Four feathers and a cord have to be joined into one lure that a cat can chew and tug with 20 N. The cord is 1.6 mm braid, doubled, so it measures 3.3 mm across where it enters. It ends in a 4.8 mm knot. The feathers' quills, under 1 mm thick, come in from the opposite end and need at least 3 mm of their length held fast. The piece trails on the floor behind the toy and is in full view, so it should be smooth, with no edge to catch a tooth. Quantity: 100,000 a year.

A thimble does the whole job: cord through a hole in the closed end, knot inside, quills and glue in the open end. I mould it in glossy ABS.

The hole is 3.6 mm, which passes the doubled cord but not the 4.8 mm knot. If the glue lets go, the knot draws up against the neck. The end there is 1.3 mm thick, so 20 N shears it with 20/(π × 3.6 × 1.3) = 1.4 MPa.

The cap is 12 mm long and 8.2 mm across, with a wall of about 1.3 mm. That leaves a bore of 5.6 mm for the knot, with some 5 mm of depth beyond it for quills and glue.

The outside swells slightly to its widest line, 1.6 mm from the open end, where the mould parts. Both ends are rounded over. One core pin forms the bore and shuts off in the cord hole.

The model, in CadQuery:

```python
"""Feather cap."""

import cadquery as cq

CAP_L = 12
CAP_R = 4.1
CAP_WALL = 1.3
CAP_HOLE_R = 1.8
CAP_CROWN = CAP_L - 1.6  # its widest line

bore, crown = CAP_R - CAP_WALL, CAP_CROWN
cap = (
    cq.Workplane("XZ")
    .moveTo(CAP_HOLE_R + 0.3, 0)
    .bezier([(CAP_R - 0.8, 0.3), (CAP_R - 0.15, 1.6), (CAP_R - 0.1, 3.4)], includeCurrent=True)
    .lineTo(CAP_R, crown)
    .bezier([(CAP_R - 0.02, CAP_L - 0.6), (CAP_R - 0.3, CAP_L), (bore + 0.5, CAP_L)], includeCurrent=True)
    .lineTo(bore, CAP_L)
    .lineTo(bore - 0.12, 3.4)
    .bezier([(bore - 0.15, 2.4), (bore - 0.5, 1.7), (CAP_HOLE_R + 0.02, 1.3)], includeCurrent=True)
    .lineTo(CAP_HOLE_R, 0)
    .close()
    .revolve(360, (0, 0, 0), (0, 1, 0))
)

result = cap
```
